Mechanics reach a sweeper's fan through a hatch in its plastic roof, and 200 lids a year are needed to close it. The opening is 480 by 260, in a raised plinth with a flat top of 584 by 324. Four M6 rivet nuts sit in that top, 265 to each side and 135 fore and aft of its centre. Washers on them hold the lid 2.2 above the plastic, and a foam gasket, 3 thick when free, lies inside the screws. The lid lives in sun and rain, and is often taken off by hand.

A flat sheet is enough here, because the plinth already lifts the joint above standing water. I use 2 mm 5052 aluminium. It weighs about 1 kg, so one hand can hold it, and it doesn't creep in the sun as a plastic lid would.

At the screws the washers set the squeeze: 3 down to 2.2, about a quarter, however hard the screws are driven.

Four corner screws alone wouldn't hold that squeeze between them. Soft foam squeezed by a quarter pushes back with about 20 kPa, or 0.3 N on each mm of a 15 wide gasket. Half the lid, a beam 160 wide and 2 thick over the 530 between screws, would bow by 5 x 0.3 x 530^4 / (384 x 70000 x 107) = 41 under that. So it would rise the whole 0.8 and leave the gasket slack along the middle of the long sides, where driven rain gets in. The lid therefore has eight more screws, twelve in all: three on each long side, in the middle and 132.5 to each side of it, 151 fore and aft of the centre; and one in the middle of each short side, 265 out. No two neighbours are more than 135 apart. With a gasket 10 wide the foam pushes with 0.2 N on each mm, and even a strip of the sheet only 80 wide bows by 5 x 0.2 x 135^4 / (384 x 70000 x 53) = 0.2 between screws, so the foam stays squeezed all round.

The roof's designer is asked for eight more rivet nuts at these places, each with its washer. The gasket's designer is asked to make it 10 wide instead of 15, cut back on its outside to 502 by 282, so that it clears the new washers by 1.

At 580 by 320 it stops 2 inside the plinth's flat on every side, so no edge overhangs to catch a sleeve or a strap. The corners have a 30 radius. The twelve holes are 8. The usual 6.6 would be too tight: it leaves 0.3 of play each way, but from 20 to 60 degrees in the sun the ASA roof outgrows the aluminium by 297 x 0.000071 x 40 = 0.8 at each corner screw. A hole of 8 gives 1 of play, and the 10.5 screw heads still cover it.

It is laser cut, its edges are chamfered because bare hands lift it, and it is powder coated white.

CAD program (build123d, mm):

```python
"""Roof lid."""

from functools import cache
from build123d import *

LID_W = 580
LID_L = 320
LID_SCREWS = [(a, b) for a in (-265, 265) for b in (-135, 0, 135)] + [(a, b) for a in (-132.5, 0, 132.5) for b in (-151, 151)]  # close enough for the sheet to keep the gasket squeezed between them
UNDER = (Align.CENTER, Align.CENTER, Align.MAX)
CUT = Mode.SUBTRACT


def holes(places, d, depth=40):
    """Bores each place along -z; a pair of numbers is a point on the sketch plane, bored right through."""
    with Locations(*[p if isinstance(p, Location) else Pos(*p, depth / 2) for p in places]):
        Cylinder(d / 2, depth, align=UNDER, mode=CUT)


@cache
def make_roof_lid():
    with BuildPart() as p:
        with BuildSketch():
            RectangleRounded(LID_W, LID_L, 30)
        extrude(amount=2)
        holes(LID_SCREWS, 8)  # wide, as the plastic roof outgrows the lid in the sun
    return p.part


result = make_roof_lid()
```
